Our telescopic lift column slides on plastic shoes, and this part backs one shoe and sets its play to 0.02 mm.

It sits in an M16x1 thread through a 6.5 mm aluminium wall. Four of the sixteen sit in a 5 mm wall with free room behind, and four in a blind thread 6.5 mm deep. The shoe is Ø14, with a Ø8 peg 1.8 mm long and a Ø4 grease bore. Its back must sit 0.5 mm below the wall's sliding face, and nothing may stand out of the 6.5 mm wall on the far side. Grease has to get through to the shoe.

In the upper rows a fitter adjusts it from the far side with a hand tool. The worst load is 2.1 kN straight along the thread, when an arm brake slips. The column is greased and indoors. We need 9,600 a year.

The wall leaves 6 mm behind the shoe, so the plug is 5.5 mm long and stays below the outer surface. At M16x1 a turn moves it 1 mm, so 0.02 mm is about 7° of the key: fine enough to set by feel.

A 6 mm hexagon goes right through. It takes the key from the far side and lets grease pass to the shoe's bore. The shoe's end is bored to Ø8, 2 mm deep, so the 1.8 mm peg presses in without bottoming. That leaves 3.5 mm of hexagon for the key.

The eight plugs in the 5 mm wall and the blind threads can't be turned once the column is together: their far side is out of reach or shut, and the 6 mm key doesn't pass the shoe's Ø4 bore. They have to be set from the shoe's end, to the measured bore of the next tube, before the shoe is pressed in. To take up wear there, the column must come apart. Nor can grease come through these plugs from behind: it goes straight into the shoe's bore, through a Ø8 hole in the next tube that stands before it at one end of the stroke.

In the 5 mm wall about 4 mm of thread carries the load. Taking half of that length as sheared metal, 2,100 N / (π x 15 x 4 x 0.5) is about 22 MPa, which aluminium bears easily.

At 9,600 a year it is a bar-lathe part in free-cutting steel, with the hexagon broached. Chamfers of 0.5 mm start the thread from either end. Zinc plating keeps it from rusting; thread locker holds the setting.

CAD program (CadQuery, mm):

```python
"""Gib plug. A steel screw behind a shoe, kept by thread locker: in the upper rows a key turns it from outside, to take up the extrusions' tolerance and the wear.

The shoe's back lies on z = 0, which is 0.5 mm below the wall's sliding face; the plug runs from there to -z.
"""

import math
import cadquery as cq

GIB_THREAD = 16
GIB_LENGTH = 5.5
GIB_KEY = 6
SHOE_PEG = (8, 2)

seat, deep = SHOE_PEG
key = GIB_KEY + 0.1

socket = (
    cq.Workplane("XY")
    .polygon(6, key / math.cos(math.pi / 6))
    .extrude(-GIB_LENGTH)
)

result = (
    cq.Workplane("XY")
    .circle(GIB_THREAD / 2)
    .extrude(-GIB_LENGTH)
    .edges("%CIRCLE")
    .chamfer(0.5)
    .faces(">Z")
    .workplane(origin=(0, 0, 0))
    .hole(seat, deep)
    .faces(">Z")
    .edges(cq.selectors.RadiusNthSelector(0))
    .chamfer(0.3)
    .cut(socket)
)
```
